The robot's tower has a sheet cover that must be held off the mast's columns. Please design the bracket; there are two on each side, so 800 a year, and one shape should serve left and right.

Measure x forward from the rear wall plane and y outward from the column's outer flank. The column is mild steel box tube from x = 74 to 174, with corners of 7.5 radius. The cover's inner face is at y = 53.5, with M8 screws at x = 24 and 183. A rear panel lies against x = 1.5 and has an M5 screw at y = 25.

The lift's carriage passes the bracket between x = 8 and 23, and its edge reaches y = 0.

The cover weighs about 16 kg, shared by four brackets. Someone may push it with 300 N at one of them. Indoor use.

A flat plate, lying level, reaches all three faces with its edges, so this is laser-cut from 15 mm S235 and welded to the column. The thickness leaves 3.5 mm beside an M8 thread tapped into the edge. All threads lie at mid-thickness, so the plate can be turned over for the other side.

The weld edge runs from x = 81.5 to 166.5, the flat part of the flank between the tube's rounded corners. Behind it the edge steps back to y = 6, which leaves the carriage 6 mm. In front a slope cuts away the unused corner.

A push of 300 N at the rear screw acts 57.5 mm from the weld. On a section 47.5 deep that is 17 N m / 5,640 mm³ = 3 MPa. Thread room decides the thickness, not strength.

The part in build123d (millimetres):

```python
"""Shell bracket. Welded to a column's flank (y = 0); the tower shell and the inner panel are screwed to its edges."""

from build123d import *

SKIN = 1.5
HEAVY = 15
LIFT_X = 62
COLUMN = (100, 50)
COLUMN_R = 7.5
RAIL_Y = 125
PAD_T = 12
COLUMN_X = LIFT_X + PAD_T + COLUMN[0] / 2
COLUMN_FRONT = COLUMN_X + COLUMN[0] / 2
TOWER_HALF = 205
TOWER_SCREWS_X = (24, 183)
BRACKET_END, BRACKET_RELIEF = 195, 6
INNER_PANEL_Y = 175
PITCH = {3: 0.5, 4: 0.7, 5: 0.8, 6: 1, 8: 1.25, 10: 1.5, 12: 1.75}
NX = (-1, 0, 0)
PY = (0, 1, 0)
HIGH = (Align.CENTER, Align.CENTER, Align.MAX)


def seat(point, way, x_dir=None):
    """A place whose z points along way."""
    return Plane(origin=point, x_dir=x_dir, z_dir=way).location


def drill(places, d, depth):
    with Locations(*places):
        Cylinder(d / 2, depth, align=HIGH, mode=Mode.SUBTRACT)


def tap_blind(places, d, depth):
    drill(places, d, depth)
    drill(places, round(d - PITCH[d], 1), depth + 3 * PITCH[d])


flank = RAIL_Y + COLUMN[1] / 2
reach, heel = TOWER_HALF - SKIN - flank, LIFT_X + PAD_T + COLUMN_R
with BuildPart() as bracket:
    with BuildSketch():
        Polygon((SKIN, BRACKET_RELIEF), (heel - BRACKET_RELIEF, BRACKET_RELIEF), (heel, 0), (COLUMN_FRONT - COLUMN_R, 0), (BRACKET_END, reach / 2), (BRACKET_END, reach), (SKIN, reach), align=None)
    extrude(amount=HEAVY / 2, both=True)
    tap_blind([seat((x, reach, 0), PY) for x in TOWER_SCREWS_X], 8, 13)
    tap_blind([seat((SKIN, INNER_PANEL_Y - flank, 0), NX)], 5, 10)

result = bracket.part
```
